This lid closes the battery bay in the back of a foam model aircraft and is opened by hand at every pack change; 5,000 a year. Measured from the nose and the centreline, its opening is 50 mm wide at 14.5 mm aft, 128 mm wide from 46 to 214 mm and 84 mm wide at 231 mm, with 14 mm corner radii. It rests on a level seat and continues the body's hump, which stands 27 mm over the seat in the middle, about 10 mm at the middle of the sides and about 3 mm at their rear ends.

Below it, a pack 34 mm wide reaches 7 mm above the seat from 15 to 120 mm aft, its straps 9.5 mm, and the leads behind it 13 mm. At the rear, a rib 233 to 237 mm aft has a gap under it, 17 mm wide and 3.5 mm high from the seat. In front, two 8 × 3 mm magnets lie flush with the seat, 36 mm out and 44 mm aft; each pulls a like magnet with 12 N. On each side a notch in the body, 56 to 82 mm out and 60 to 80 mm aft, reaches 12 mm below the seat and lets a fingertip under the edge. Air suction is about 7 N.

Hook the rear, hold the front by magnets, and no latch is needed. Suction asks about 4 N of the front, and two pairs of magnets give 24 N.

The piece is moulded in bead foam like its surroundings. Solid, it would fill the room that the leads need, so from 56 mm aft it is a shell, 3.6 mm thick measured upright. That keeps just over 3 mm on flanks that slope up to 32°. A rim 3 mm wide stands on the seat. The front stays solid round the two magnet sockets, with a sloping cut in the middle, open toward the nose, that clears the pack as the hatch swings.

The tongue is 16 mm wide and wedge-shaped, thinner at its tip, so it slides under the rib while the front is still raised. The outline is 0.5 mm smaller than the opening all round, and its edges lean 3° for the mould and for easy lifting.

CAD program (FreeCAD, mm):

```python
"""Hatch. x runs out from the centreline, y aft from the nose and z down toward the belly; the seat lies at z = -7."""

import FreeCAD as App
import Part
from FreeCAD import Vector
from math import hypot, radians, tan

RIGHT, LEFT = 1, -1
SIDES = (RIGHT, LEFT)
BELLY, BACK = 1, -1  # the two faces of the wing
FOAM_DRAFT = 3
RIB_DRAFT = 1
GLUE = 0.1  # glue line
CLEAR = 32  # how far a pocket's tool reaches past its mouth
SPAN, LENGTH = 1019, 383
LE_SWEEP, LE_APEX = 29.25, -7.5  # the leading edges meet ahead of the rounded nose
TE_SWEEP = 12
LE_Z, LE_DIHEDRAL = 0.5, 0.45
TE_Z, TE_DIHEDRAL = 7.2, 1.4  # more than at the leading edge: washout
FLAT_Z, FLAT_DIHEDRAL = 15.5, 1.9  # the flat underside
TE_THICK = 3  # the least that beads fill
ROOT_X = 100
ROOT_CREST, TIP_CREST = -14.5, -11.5  # top of the aerofoil
BELLY_NOSE, BACK_NOSE = 0.27, 0.32  # share of the chord over which each face rises
EASE = 0.15  # how gently each face turns toward the trailing edge
REFLEX_START = 62  # ahead of the trailing edge
RIB_STEPS = (0.005, 0.02, 0.045, 0.08, 0.13, 0.2, 0.29, 0.4, 0.53, 0.66, 0.79, 0.9, 1)  # from the nose to the hinge
BODY_ROWS = (
    (0, 0, 356, 1, 240, 1),
    (10, 1, 350, 1, 238, 0.99),
    (20, 4.5, 337, 0.99, 230, 0.95),
    (30, 9.5, 322.5, 0.93, 208, 0.83),
    (40, 15, 307.5, 0.79, 172, 0.62),
    (50, 20.5, 298.5, 0.59, 138, 0.39),
    (60, 26, 293.5, 0.35, 112, 0.2),
    (70, 31.7, 291.5, 0.14, 98, 0.08),
    (80, 37.3, 291.8, 0.03, 92, 0.02),
)
BODY_RIBS = [row[0] for row in BODY_ROWS] + [ROOT_X - 10, ROOT_X]
NOSE_Z = 6
KEEL_Z, KEEL_NOSE, KEEL_FULL, KEEL_EASE = 35, 100, 2.3, 0.45  # depth of the belly, and its curves
HUMP_Z, HUMP_NOSE, HUMP_FULL, HUMP_END, HUMP_EASE = -34, 46, 1.75, 175, 0.8  # the hump over the battery
FAN_X = 443
WALL = 3
ELEVON_CHORD = 38.5
BAY_W = 47
HATCH_SEAT, HATCH_PLAY, HATCH_R = -7, 0.5, 14
HATCH_CORNERS = ((25, 14.5), (64, 46), (64, 214), (42, 231))
HATCH_T, HATCH_HOLLOW_FROM = 3.6, 56
HATCH_ROOM, HATCH_CEILING = ((18, 10), (22, 40), (22, 60)), ((10, -11.3), (30, -22), (60, -22))  # (x, y) and (y, z): open in front, and 15 above the seat from y = 30
TONGUE_W = 16
TONGUE_L = 5
TONGUE_T = 3.5
MAGNET_AT, MAGNET_D, MAGNET_H = (36, 44), 8, 3  # 24 N for both pairs, against 7 N of suction


def slope(angle):
    return tan(radians(angle))


def leading_edge(x):
    return LE_APEX + x * slope(LE_SWEEP), LE_Z - x * slope(LE_DIHEDRAL)


def trailing_edge(x):
    """Its corner on the belly side."""
    return LENGTH - (SPAN / 2 - x) * slope(TE_SWEEP), TE_Z - x * slope(TE_DIHEDRAL)


def underside(x):
    return FLAT_Z - x * slope(FLAT_DIHEDRAL)


def contour(y, front, rear, crown, nose, full, until, ease):
    """Height of a face that rises from its front point to a crown, stays there, and runs out to its rear point."""
    rise = (1 - (1 - min((y - front[0]) / nose, 1)) ** full) ** (1 / full)
    fall = (hypot(max(y - until, 0) / (rear[0] - until), ease) - ease) / (hypot(1, ease) - ease)
    return front[1] + (crown - front[1]) * rise + (rear[1] - crown) * fall


def body_row(x):
    """The row of the centre body at x; outside the body, the plain wing's."""
    plain = (x, leading_edge(x)[0], trailing_edge(x)[0], 0, 0, 0)
    return next((row for row in BODY_ROWS if row[0] == x), plain)


def rib_ends(x):
    _, le, te, belly, _, _ = body_row(x)
    return (le, leading_edge(x)[1] + belly * (NOSE_Z - leading_edge(x)[1])), (te, trailing_edge(x)[1])


def rib_z(x, y, face):
    """Height of the belly or the back at the rib x."""
    _, le, te, belly, falls, hump = body_row(x)
    front, rear = rib_ends(x)
    if face == BELLY:
        wing = contour(y, front, rear, underside(x), BELLY_NOSE * (te - le), 2, te - REFLEX_START, EASE)
        return wing + belly * (contour(y, front, rear, KEEL_Z, KEEL_NOSE, KEEL_FULL, falls, KEEL_EASE) - wing)
    rear, nose = (te, rear[1] - TE_THICK), BACK_NOSE * (te - le)
    crest = ROOT_CREST + (TIP_CREST - ROOT_CREST) * (x - ROOT_X) / (FAN_X - ROOT_X)
    wing = contour(y, front, rear, crest, nose, 2, le + nose, EASE)
    return wing + hump * (contour(y, front, rear, HUMP_Z, HUMP_NOSE, HUMP_FULL, HUMP_END, HUMP_EASE) - wing)


def closed_curve(points):
    """One smooth curve through the points, closed by a line."""
    points = [Vector(*p) for p in points]
    curve = Part.BSplineCurve()
    curve.interpolate(Points=points, Parameters=[float(i) for i in range(len(points))])
    return Part.Wire([curve.toShape(), Part.LineSegment(points[-1], points[0]).toShape()])


def rib(x):
    """The aerofoil at x."""
    (le, le_z), (te, _) = rib_ends(abs(x))
    ys = [le + step * (te - ELEVON_CHORD - le) for step in RIB_STEPS] + [te - ELEVON_CHORD * k / 3 for k in (2, 1, 0)]
    belly, back = ([(x, y, rib_z(abs(x), y, face)) for y in ys] for face in (BELLY, BACK))
    return closed_curve([*belly[::-1], (x, le, le_z), *back])


def centre_body():
    ribs = [rib(x) for x in sorted({side * x for x in BODY_RIBS for side in SIDES})]
    return Part.makeLoft(ribs, True, False, False, 8)


def rounded(outline, z, grow=0):
    """A flat wire at height z round a convex outline of (x, y, radius) corners, counterclockwise.
    Its sides move out by grow; sharp corners stay sharp."""
    points = [Vector(x, y, z) for x, y, _ in outline]
    bends = []
    for i, point in enumerate(points):
        before = (point - points[i - 1]).normalize()
        after = (points[(i + 1) % len(points)] - point).normalize()
        both = before + after
        out = Vector(both.y, -both.x, 0) * (1 / (1 + before.dot(after)))
        radius = outline[i][2] + grow if outline[i][2] else 0
        corner = point + out * grow
        trim = radius * tan(before.getAngle(after) / 2)
        middle = corner - out * (radius * (1 - 1 / out.Length))
        bends.append((corner - before * trim, middle, corner + after * trim, radius))
    edges = []
    for i, (start, middle, end, radius) in enumerate(bends):
        edges.append(Part.LineSegment(bends[i - 1][2], start).toShape())
        if radius:
            edges.append(Part.Arc(start, middle, end).toShape())
    return Part.Wire(edges)


def pocket(level, face, outline, depth, reach=CLEAR, grow=0, draft=FOAM_DRAFT):
    """The tool for a drafted pocket that opens toward the belly or the back.
    The outline, moved out by grow, lies at the level, and the floor lies depth below it."""
    rims = [rounded(outline, level + face * z, z * slope(draft) + grow) for z in (-depth, reach)]
    return Part.makeLoft(rims, True, True)


def both_halves(corners, radius=0):
    return [(x, y, radius) for x, y in [*corners, *[(-x, y) for x, y in corners[::-1]]]]


def prism(profile, width):
    """A (y, z) profile, extruded to both sides of the centreline."""
    points = [Vector(-width / 2, y, z) for y, z in profile]
    return Part.Face(Part.makePolygon(points + points[:1])).extrude(Vector(width, 0, 0))


def hatch_tongue():
    """A wedge at the rear. It swings under the rib behind the opening as the hatch's front comes down; the foam strips off it in the mould."""
    root, tip = HATCH_CORNERS[-1][1] - 1, HATCH_CORNERS[-1][1] + TONGUE_L
    return prism([(root, HATCH_SEAT), (tip, HATCH_SEAT), (tip, HATCH_SEAT - TONGUE_T + 0.5), (root, HATCH_SEAT - TONGUE_T - 0.5)], TONGUE_W)


def make_hatch():
    """The top of the hump: a shell with a rim, solid in front round its magnets, and clear of the pack as it swings"""
    body = centre_body()
    hatch_outline = both_halves(HATCH_CORNERS, HATCH_R)

    # the hollow starts at HATCH_HOLLOW_FROM once the outline has moved in by the rim
    rim = HATCH_PLAY + WALL
    side_x, front_y = HATCH_CORNERS[2][0], HATCH_HOLLOW_FROM - rim
    hollow = [(side_x, front_y, 0), *hatch_outline[2:6], (-side_x, front_y, 0)]
    shell_room = body.translated(Vector(0, 0, HATCH_T)).common(
        pocket(HATCH_SEAT, BELLY, hollow, CLEAR, reach=2, grow=-rim, draft=RIB_DRAFT)
    )

    front_room = prism(
        [(HATCH_CEILING[0][0], HATCH_SEAT + 1), *HATCH_CEILING, (HATCH_CEILING[-1][0], HATCH_SEAT + 1)], 2 * BAY_W
    ).common(pocket(HATCH_CEILING[-1][1] - 1, BELLY, both_halves(HATCH_ROOM), 0, draft=RIB_DRAFT))

    hatch = body.common(pocket(HATCH_SEAT, BACK, hatch_outline, 0, grow=-HATCH_PLAY))
    hatch = hatch.fuse(hatch_tongue()).removeSplitter()
    hatch = hatch.cut(shell_room).cut(front_room)
    for side in SIDES:
        magnet = Part.makeCone(
            (MAGNET_D + GLUE) / 2,
            (MAGNET_D + GLUE) / 2 + MAGNET_H * slope(FOAM_DRAFT),
            MAGNET_H,
            Vector(side * MAGNET_AT[0], MAGNET_AT[1], HATCH_SEAT - MAGNET_H),
        )
        hatch = hatch.cut(magnet)
    return hatch.removeSplitter()


result = make_hatch()
Part.show(result)
```
